Users often lift a centrifuge's aluminium rotor off its motor shaft. This part joins the two and takes the wear. Heights are from the top of the rotor's 7 mm web.

- The web's bore is 28.000 to 28.015 mm and opens by about 0.036 mm at 12,700 rpm. It must stay gripped.
- The shaft's cone narrows from 18 mm at -21 to 10 mm at -10. A 9.9 mm neck runs on up to -2, and the M8 thread above that ends at +13.
- A nut, 16.6 mm across and 12 mm high with a 12 mm neck, bears at +4 and is tightened to 5 Nm. Undone, it stays with the rotor.
- Drive torque is up to 1 Nm. The rotor must come free by hand.
- The rotor's cover has a 26 mm bore, an O-ring at +19, and three 3 mm pins at +29.3 that reach in to radius 11.9 mm. A twist locks it against its springy seal.
- Ethanol and 121 °C steam must not harm it.
- 4,000 a year.

Stainless 303 withstands steam and repeated handling, and it turns freely. The part is turned, its cover grooves are milled and its rotor seat is ground.

The seat is 28.07 mm h5, so it is 0.046 to 0.070 mm larger than the rotor's bore and keeps some grip at speed. A 34 mm shoulder above and a retaining-ring groove below locate the web.

The nut presses the 40 degree cone down with about 5 / (0.2 x 0.008) = 3.1 kN. At a friction of 0.15 and a 7 mm mean radius this holds at least 3,100 x 0.15 x 0.007 = 3.3 Nm, against 1 Nm. The half angle's tangent of 0.36 exceeds the friction, so the cone releases by itself.

A ring groove in the 17 mm upper bore keeps the nut in. It leaves 10.5 mm of lift, enough for the 9 mm of engaged thread.

Outside, a 25.96 mm pilot centres the cover. Three spiral grooves draw its pins down past a hump into pockets 0.4 mm higher, where the seal holds them.

CAD program (build123d, mm):

```python
"""Hub, upright. The brief's zero, the top of the rotor's web, lies at z = 160."""

from build123d import *

HUB_TOP = 195
HUB_R = 13
WEB_TOP = 160
CONE_Z, NUT_Z, WEB_Z = 139, 164, 153
GROOVE_LEAD, GROOVE_D, LOCK_Z = 18, 4.2, 189
HUB_SEAT_R = (28 + 0.07) / 2  # 0.046 to 0.07 over the bore, which grows 0.036 at speed; it goes chilled into the warmed rotor
PILOT_R = HUB_R - 0.02  # centres the rotor lid
HUB_LOWER = [(10.5, CONE_Z), (11, CONE_Z + 0.5), (11, 143), (13.5, 143), (13.95, 144), (13.95, WEB_Z), (HUB_SEAT_R, WEB_Z + 0.5), (HUB_SEAT_R, WEB_TOP), (17, WEB_TOP)]
HUB_UPPER = [(17, WEB_TOP + 3), (PILOT_R, WEB_TOP + 3), (PILOT_R, HUB_TOP - 1.2), (HUB_R - 0.5, HUB_TOP)]
HUB_CONE, HUB_BORE, CLIP_Z = [(9, CONE_Z), (5, CONE_Z + 11)], 17, 186.5  # a cone of 40 degrees, which lets go by itself
CUT = Mode.SUBTRACT
Z = Vector(0, 0, 1)


def outline(points):
    """A closed sketch through (x, y) or (x, y, corner radius)."""
    with BuildSketch() as sketch:
        Polygon(*[p[:2] for p in points], align=None)
        for x, y, radius in (p for p in points if len(p) == 3):
            fillet(sketch.vertices().sort_by_distance((x, y, 0))[0], radius)
    return sketch.face()


def revolved(points, mode=Mode.ADD, at=Location()):
    add(at * Solid.revolve(Plane.XZ * outline(points), 360, Axis.Z), mode=mode)


def rods(places, d, length, mode=Mode.ADD, along=Z, end_d=None):
    """Cylinders, or cones that end at end_d."""
    planes = [Plane(Vector(p), z_dir=along) for p in places]
    add([Solid.make_cone(d / 2, end_d / 2, length, p) if end_d else Solid.make_cylinder(d / 2, length, p) for p in planes], mode=mode)


def make_ring(outer, bore, length):
    with BuildPart() as ring:
        rods([(0, 0)], outer, length)
        if bore:
            rods([(0, 0)], bore, length, CUT)
    return ring.part


def ball(centre, radius):
    return Pos(centre) * Rot(0, 90, 0) * Rot(0, 0, 90) * Solid.make_sphere(radius, angle1=-90)


r = HUB_BORE / 2
with BuildPart() as hub:
    revolved([*HUB_LOWER, *HUB_UPPER, (r, HUB_TOP), (r, NUT_Z), (5, NUT_Z), *HUB_CONE[::-1]])
    rods([(0, 0, CLIP_Z)], 17.8, 1.3, CUT)  # groove for a 17 x 1 ring of constant section; the lugs of a DIN 472 ring would foul the nut's neck
    add(Pos(0, 0, WEB_Z - 0.9) * make_ring(30, 27, 0.9), mode=CUT)  # groove for the circlip
    spiral = Edge.make_helix(GROOVE_LEAD, HUB_TOP - LOCK_Z + 3.4, HUB_R + 0.1, (0, 0, LOCK_Z - 0.4))
    groove = Solid.sweep(Face(Wire.make_circle(GROOVE_D / 2, Plane(spiral @ 0, z_dir=spiral % 0))), spiral, is_frenet=True)
    for a in (0, 120, 240):  # three spiral grooves, each ending behind a hump in a pocket
        add(Rot(0, 0, a) * groove, mode=CUT)
        for k in range(3):
            add(Rot(0, 0, a - 4 * k) * ball(spiral @ 0 + Z * 0.2 * k, GROOVE_D / 2 + 0.05), mode=CUT)

result = hub.part
```
